- Keeps a robot arm's cables off a hollow motor shaft that spins round them at up to 3750 rpm.
- Shaft bore: 20.5 mm.
- Upper end: bonded in a 19.1 mm hole in the slewing plate, flush with the plate's upper face. The tube turns slowly with that plate.
- Lower end: runs in a plastic bush of 19.25 mm bore. The bush's mouth begins 116.7 mm below the plate's upper face and its inner step lies at 124.1 mm.
- Inside: a cable bundle 12 mm across; miniature connectors 7 mm across are threaded through one at a time.
- Load: cable drag only. For service the tube is lifted out together with the plate, so its lower end must slide freely out of the bush.
- Volume: 10 a year.

Fast shaft outside, slow cables inside: the liner needs a thin wall and smooth ends. Stock aluminium tube, 19.05 mm outside with a 0.9 mm wall, does it with two saw cuts.

It leaves (20.5 - 19.05) / 2 = 0.72 mm to the spinning shaft all round, and a bore of 17.25 mm for the 12 mm bundle. In the plate's hole 0.05 mm remains for adhesive; in the bush there is 0.2 mm to turn. Drawn tube may come 0.1 mm over size, though, and at 19.15 mm it does not enter the plate's hole. Measure the stock before it is sawn, and polish down any that is over 19.05 mm.

The length is 123 mm. That puts the free end about 6 mm inside the bush and 1.1 mm short of its step, so it cannot be pushed endwise.

The inner edge at both ends has a 0.3 mm chamfer, because cables and connectors are drawn across it. The outside stays plain, so the tube slides out of the bush for service.

CAD program (build123d, mm):

```python
"""Shoulder cable tube. Lines the spinning bore; link is the thickness of the piece that it is bonded in.
z = 0 is the free lower end; the plate's upper face lies at z = 123."""

from types import SimpleNamespace as Sizes
from build123d import *

UP = (Align.CENTER, Align.CENTER, Align.MIN)
CUT = Mode.SUBTRACT
UNIT_25 = Sizes(od=115, flange=9, pcd=102, n=12, screw=4, body=90, depth=27.5, top=17, out_z=21, out_d=76, out_pcd=57, out_n=12, out_m=4,
                bore=29, shaft=35, tip=22, in_end=-33.5, in_d=42, in_pcd=35.5)
WAVE_ROOM = 1.5
FLAT = 0.5
LUG_AT = 155
TIE_AT = 200
BOARD_T, READER_GAP = 1.6, 6
STEADY_GAP = 1
BUSH = Sizes(wall=3, flange=3, length=5, play=0.2, end_play=1.5, lip=0.2, flare=3.5)
TUBE_SLOT = (1.6, 3)
TUBE_MOUTH = 0.3


def hollow_drive(unit, **sizes):
    """A frameless motor, bearing, brake and encoder stacked behind a hollow unit, with their heights."""
    d = Sizes(unit=unit, **sizes)
    d.stack_top = min(unit.in_end - 1, -unit.depth - 1.5 - d.coil)
    d.stack_end = d.stack_top - d.stack
    d.floor = min(d.stack_end - d.coil, d.hub_end - 3) - 1.5
    d.rear = d.floor - WAVE_ROOM - d.bearing[2]
    d.bearing_z = d.rear + d.wave_h
    d.flats, d.flats_end = d.bearing[0] - 2 * FLAT, d.bearing_z + 0.3
    d.brake_end = d.rear - d.brake_l
    d.reader_end = d.brake_end - READER_GAP - BOARD_T
    d.post_end = d.reader_end - STEADY_GAP
    d.shaft_end = d.brake_end - 5.5
    return d


LARGE = hollow_drive(UNIT_25, motor=85, stack=13, coil=5.5, rim=2.2, gap=63, rotor=51, collar=54, hub_end=-49.5, can=95, can_flange=3, lead_r=37, lead=6, pigtail=0,
                     bearing=(25, 37, 7), hole=20.5, brake=56, brake_l=14, brake_pcd=48, brake_m=3, tube=19.05, tube_wall=0.9,
                     wave=(36.6, 30.6, 0.4), wave_h=1.5, lug_r=38.5, lug_m=4, taps=(LUG_AT, TIE_AT))
J1_SEAT = 140
SWING_Z = 161
SWING_T = 11


def profile(points, plane=Plane.XY):
    """A closed outline. A third number rounds that corner, or chamfers it if it is negative."""
    with BuildSketch(plane) as outline:
        Polygon(*[p[:2] for p in points], align=None)
        for x, y, size in (p for p in points if len(p) > 2):
            corner = outline.vertices().sort_by_distance((x, y, 0))[0]
            fillet(corner, size) if size > 0 else chamfer(corner, -size)
    return outline.sketch


def turned(points):
    """A body of revolution about z from (radius, z) corners."""
    with BuildPart() as part:
        revolve(profile(points, Plane.XZ), Axis.Z)
    return part.part


def ring(outside, inside, z0, z1, edge=0):
    e = (-edge,) if edge else ()
    i = e if inside else ()
    return turned([(inside / 2, z0, *i), (outside / 2, z0, *e), (outside / 2, z1, *e), (inside / 2, z1, *i)])


def tube_bore(d):
    return d.tube - 2 * d.tube_wall


def tube_length(d, link):
    return round(d.unit.out_z + link - d.post_end + BUSH.length)


J1_OUT = J1_SEAT + LARGE.can_flange + UNIT_25.out_z
SWING_TOP = SWING_Z + SWING_T
SWING_WEB = SWING_TOP + 3 - J1_OUT
d = LARGE
link = SWING_WEB

with BuildPart() as tube:
    add(ring(d.tube, tube_bore(d), 0, tube_length(d, link)))
    if d.pigtail:  # not on this tube: a smaller one has a slot here, to turn a slip ring
        Box(2 * d.tube, *TUBE_SLOT, align=UP, mode=CUT)
    else:
        chamfer(tube.edges().filter_by(GeomType.CIRCLE).group_by(SortBy.RADIUS)[0], TUBE_MOUTH)

result = tube.part
```
